When a folding arm opens, the lip of its moving cover draws back from 20° to 110° round the joint, measured from the fixed link, and bares the cables inside, so a shield must close that gap to fingers over the whole range. It belongs to the fixed half, a disc of 44 mm radius from 7.8 to 21 mm along the axis whose neck fills the first 43.6°; the moving cover has 46.5 mm inner radius and ends at 42 mm along the axis, the moving link's flange passes 46 mm from the axis, and a stop dowel reaches to 15.8 mm along the axis from 77° on. A 6 mm and a 5 mm cable come in through the moving link's flange, both at 26.8 mm along the axis and from 60° on, and swing inside at 27 and 34 mm; 20 shields are needed a year.

The space is a thin curved gap, so the shield is a curved skin, sintered in PA12. It is built standing on its end, so that the layers follow the curve.

Its outside radius is 45.4 mm, 0.6 mm under the passing flange. It spans 22 to 113°, so 3° still lie under the lip with the joint fully open. Over the disc's rim the skin is 1.35 mm thick and is bonded there and to the disc's side. Beyond the disc it is 2 mm thick and reaches to 41.5 mm.

An 8 mm slot from 50° on lets both cables through the skin as the moving link folds over it. It parts the shield into two prongs, so the first 28° are solid down to 34 mm radius, and a 3.8 mm web stiffens the outer prong. Inside the skin the thinner cable runs on between slot and web. Two cut-outs clear the neck and, by 0.6 mm, the stop dowel.

The part in build123d (millimetres):

```python
"""Apron. Lies on the yoke's rim and face under the collar's lip, and keeps fingers from the cables over the joint's whole range."""

import math
from build123d import *

ELBOW_RANGE = (72, 162)
TUBE_D = 80
FLANGE_TOP = 46
DISCS = 26
DISC_T = 0.6
PACK = DISCS * DISC_T / 2
BLADE_D = 88
BLADE_OUT = 21
STOP_DOWEL = (6, 24)
STOP_DEEP = 8.5
WAY_X = 26.8
APRON_PLAY, APRON_RIB, APRON_WEB, APRON_SLOT, APRON_SIDE = 0.6, 34, 3.8, 8, 41.5
APRON_R, APRON_INSIDE = FLANGE_TOP - APRON_PLAY, 43.4
APRON_ANGLES = (22, 113)
APRON_ROOT = 50
X = Vector(1, 0, 0)
CUT = Mode.SUBTRACT


def both(half):
    return -half, half


def across(face, x0, x1, mode=Mode.ADD):
    """Extrudes a face drawn in (y, z) from x0 to x1."""
    extrude(Plane.YZ.offset(x0) * face, x1 - x0, dir=X, mode=mode)


def polar(r, angle):
    return r * math.cos(math.radians(angle)), r * math.sin(math.radians(angle))


def about_x(x, r, angle):
    """A point round a joint's axis; the angle runs from the link (-z) toward the fold (-y)."""
    along, aside = polar(r, angle)
    return Vector(x, -aside, -along)


def round_x(r, angle):
    """The same point in a sketch that is drawn in (y, z)."""
    return tuple(about_x(0, r, angle))[1:]


def sector(r, first, last):
    with BuildSketch() as fan:
        Polygon((0, 0), *[round_x(r, first + (last - first) * k / 4) for k in range(4, -1, -1)], align=None)
    return fan.sketch


STOP_DOWEL_X = PACK + STOP_DEEP - 0.5 - STOP_DOWEL[1]


def apron_band(inside, first=APRON_ANGLES[0], last=APRON_ANGLES[1], outside=APRON_R):
    with BuildSketch() as band:
        Circle(outside)
        Circle(inside, mode=CUT)
        add(sector(TUBE_D, first, last), mode=Mode.INTERSECT)
    return band.sketch


with BuildPart() as apron:
    across(apron_band(BLADE_D / 2 + 0.05), PACK, BLADE_OUT)
    across(apron_band(APRON_INSIDE), BLADE_OUT, APRON_SIDE)
    across(apron_band(APRON_RIB), BLADE_OUT, WAY_X)
    across(apron_band(APRON_RIB), APRON_SIDE - APRON_WEB, APRON_SIDE)
    across(apron_band(APRON_RIB, last=APRON_ROOT), BLADE_OUT, APRON_SIDE)
    across(sector(TUBE_D, 0, 43.6), 0, BLADE_OUT, CUT)  # clears the yoke's neck
    across(sector(TUBE_D, ELBOW_RANGE[0], 180), 0, STOP_DOWEL_X + STOP_DOWEL[1] + APRON_PLAY, CUT)  # clears the stop dowel
    across(sector(TUBE_D, APRON_ROOT, 180), *[WAY_X + x for x in both(APRON_SLOT / 2)], CUT)  # the cables swing in this slot

result = apron.part
```
